A robot's connectors and a circuit board stand on the front of its body and need a removable housing. The datum lies on the mounting sheet's front, behind the housing's middle, midway across the sheet and 128 mm above its lower edge: x right, y up, z outward.

- Connectors sit on a fixed bracket whose face is at z = 63.5: a round socket Ø38 with 3 mm lugs 41 across at (−41, −20); hexagons 14 and 19 across flats at (13, −24) and (44, −24); flanges 69.5 × 12.5 at (−20, −84) and 53 × 12.5 at (22, −60).
- The board, 116 × 92, is centred at (0, 54); its plugs reach z = 17.
- The sheet has slots 2.2 × 12.7 at (±69.25, 85).
- The bracket's right leg ends at x = 68.5, with M4 threads at y = −88 and −8, z = 19.5.
- A body cover passes over the housing with a notch 146 wide.
- It must come off without unwiring anything inside. Only knocks load it.
- Clean room; 120 a year.

Since the bracket carries every connector, the housing can be an empty tray that slides off forwards. It is cut from 1.5 mm 304, folded on four sides and welded at the corners, then polished. Outside it measures 140 × 230 mm and 69.5 mm deep, so it passes the 146 mm notch with 3 mm on each side.

Its face lies 6 mm in front of the bracket. The openings follow the connectors with about 0.75 mm all round, and a little more at the round socket: Ø40.5 with a 44 × 4.5 slot for the lugs, Ø17.7 and Ø23.4 for the hexagons, and 71 × 14 and 54.5 × 14 for the flat connectors.

Two tongues, 12 mm wide and 5 mm long, enter the sheet's slots and steady the upper end. Two M4 screws through the right wall hold the rest, where the wall lies against the bracket's leg. With the outside cables and tubes unplugged, two screws are thus all that has to be undone to reach the board.

The model, in CadQuery:

```python
"""Connector box. A tray with its face on z = 0 and its walls below; the corners are welded edge to edge. No lead goes to it: it slides off over the connectors, and lays the board and its plugs open."""

import math
import cadquery as cq

SKIN_T = 1.5
SEAM = 0.5
BOX_W = 140
BOX_H = 230
BOX_D = 69.5
BOX_BEND = 1.5
BOX_LOCKS = ((-88, -50), (-8, -50))
TONGUE = (12, 5)
TONGUE_Z = 85
OPENING_PLAY = 1.5
SOCKET_AT = (-41, -20)
SOCKET_D = 38
SOCKET_LUGS = (41, 3)
UNIONS = {6: ((13, -24), 12, 14), 8: ((44, -24), 16, 19)}  # tube: place, thread, across flats
D_SUBS = {37: ((-20, -84), 63.5), 25: ((22, -60), 47)}  # poles: place, screw pitch of the D-sub shell
D_SUB_FLANGE = (6, 12.5)  # longer than the screw pitch by, height
CLEAR = {3: 3.4, 4: 4.5, 5: 5.5, 6: 6.6, 8: 9}


def box_channel(width, length):
    """The face of the connector box and two of its walls, bent along y."""
    outer, inner = (
        cq.Workplane("XY", origin=(0, 0, -BOX_D))
        .box(width - 2 * inset, length, BOX_D - inset, centered=(True, True, False))
        .edges("|Y and >Z")
        .fillet(BOX_BEND + SKIN_T - inset)
        for inset in (0, SKIN_T)
    )
    return outer.cut(inner)


TONGUES = [(s * (BOX_W - SKIN_T) / 2, TONGUE_Z) for s in (-1, 1)]

bend = BOX_BEND + SKIN_T
box = box_channel(BOX_W, BOX_H - 2 * bend).union(
    box_channel(BOX_H, BOX_W - 2 * bend).rotate((0, 0, 0), (0, 0, 1), 90)
)

side_walls = (
    cq.Workplane("XY", origin=(0, 0, -bend))
    .pushPoints([(s * (BOX_W - SKIN_T) / 2, 0) for s in (-1, 1)])
    .rect(SKIN_T, BOX_H - 2 * SKIN_T - SEAM)
    .extrude(-(BOX_D - bend))
)
end_walls = (
    cq.Workplane("XY", origin=(0, 0, -bend))
    .pushPoints([(0, s * (BOX_H - SKIN_T) / 2) for s in (-1, 1)])
    .rect(BOX_W - 2 * SKIN_T - SEAM, SKIN_T)
    .extrude(-(BOX_D - bend))
)
tongues = (
    cq.Workplane("XY", origin=(0, 0, -BOX_D))
    .pushPoints(TONGUES)
    .rect(SKIN_T, TONGUE[0])
    .extrude(-TONGUE[1])
)
box = box.union(side_walls).union(end_walls).union(tongues)

locks = (
    cq.Workplane("YZ", origin=(BOX_W / 2, 0, 0))
    .pushPoints(BOX_LOCKS)
    .circle(CLEAR[4] / 2)
    .extrude(-SKIN_T)
)
box = box.cut(locks)

socket = (
    cq.Workplane("XY")
    .center(*SOCKET_AT)
    .circle((SOCKET_D + OPENING_PLAY + 1) / 2)
    .extrude(-SKIN_T)
)
socket_lugs = (
    cq.Workplane("XY")
    .center(*SOCKET_AT)
    .slot2D(SOCKET_LUGS[0] + 2 * OPENING_PLAY, SOCKET_LUGS[1] + OPENING_PLAY)
    .extrude(-SKIN_T)
)
box = box.cut(socket.union(socket_lugs))

for at, _, across in UNIONS.values():
    opening_d = round(across / math.cos(math.pi / 6) + OPENING_PLAY, 1)
    box = box.cut(cq.Workplane("XY").center(*at).circle(opening_d / 2).extrude(-SKIN_T))

for at, pitch in D_SUBS.values():
    opening = (
        cq.Workplane("XY")
        .center(*at)
        .rect(pitch + D_SUB_FLANGE[0] + OPENING_PLAY, D_SUB_FLANGE[1] + OPENING_PLAY)
        .extrude(-SKIN_T)
        .edges("|Z")
        .fillet(1.5)
    )
    box = box.cut(opening)

result = box
```
